- Joins a level boom to an upright post where no bolt can pass through both, because a guide rail covers the boom's outer face.
- Datum: the post's axis at the height of the boom's axis; x forward, y along the boom, z up.
- Post: 19.05 mm square, with M4 cross bolts along y at z -28 and +16.
- Boom: 19.05 mm square, touching the post's rear face, axis at x -19.05. M4 threads in its top at y -21 and +21.
- A carriage runs along the boom's outer face, so nothing may stand beyond x -28.5.
- The carriage's drive belt runs below the boom and must stay free. Its run nearer the post lies at x -12.9 to -11.7, z -26.1 to -20.
- The boom hangs here with 35 N.
- Damp greenhouse; two needed a year.

The boom can only be held from above, so the part is a U round the post with a tongue lying on the boom. Milling that from solid wastes most of the block, and two a year pay for no mould. I sinter it in PA12.

The U has 0.3 mm of play on each side of the post and walls of 5.7 mm. It is open toward the boom, so the two tubes can touch. It runs from z -36 to +23, which puts both cross bolts well inside. The tongue is 56 mm long and 13.5 mm thick, and ends 1 mm short of the boom's outer face to leave the carriage its way.

The 35 N acts about 10 mm from where the tongue meets the two walls: 350 N mm on some 316 mm³, near 1 MPa. So windows in the walls can save powder. Nylon creeps under small heads, and the bolts get heavy washers.

The model, in CadQuery:

```python
"""Boom sleeve."""

import cadquery as cq

TUBE = 19.05
HALF = TUBE / 2
CLEAR = 4.5  # for M4 screws
SLEEVE_HALF, SLEEVE_Z = 15.5, (-36, 23)
SLEEVE_BOLTS = [(0, -28), (0, 16)]
TONGUE_BOLTS = [(-TUBE, -21), (-TUBE, 21)]


def block(x0, x1, y0, y1, z0, z1, rounded="|Z", radius=2):
    """A box between these limits, with its edges along one axis rounded."""
    return (
        cq.Workplane("XY")
        .box(x1 - x0, y1 - y0, z1 - z0, centered=False)
        .edges(rounded)
        .fillet(radius)
        .translate((x0, y0, z0))
    )


low, high = SLEEVE_Z
part = block(0.3 - HALF, SLEEVE_HALF, -SLEEVE_HALF, SLEEVE_HALF, low, high)
part = part.union(block(1 - TUBE - HALF, 1 - HALF, -28, 28, HALF, high))  # tongue over the boom
part = part.cut(cq.Workplane("XY", origin=(0, 0, low)).rect(TUBE + 0.6, TUBE + 0.6).extrude(high - low))

for z0, z1 in ((-21, -8), (-4, 9)):  # windows
    part = part.cut(block(-5, 5, -SLEEVE_HALF, SLEEVE_HALF, z0, z1, "|Y"))
for z0, z1 in ((-31, -25), (-21, 9), (13, 19)):
    part = part.cut(block(0, SLEEVE_HALF, -6, 6, z0, z1, "|X"))

part = part.cut(cq.Workplane("XZ").pushPoints(SLEEVE_BOLTS).circle(CLEAR / 2).extrude(SLEEVE_HALF + 1, both=True))
part = part.cut(cq.Workplane("XY").pushPoints(TONGUE_BOLTS).circle(CLEAR / 2).extrude(high + 1))

result = part
```
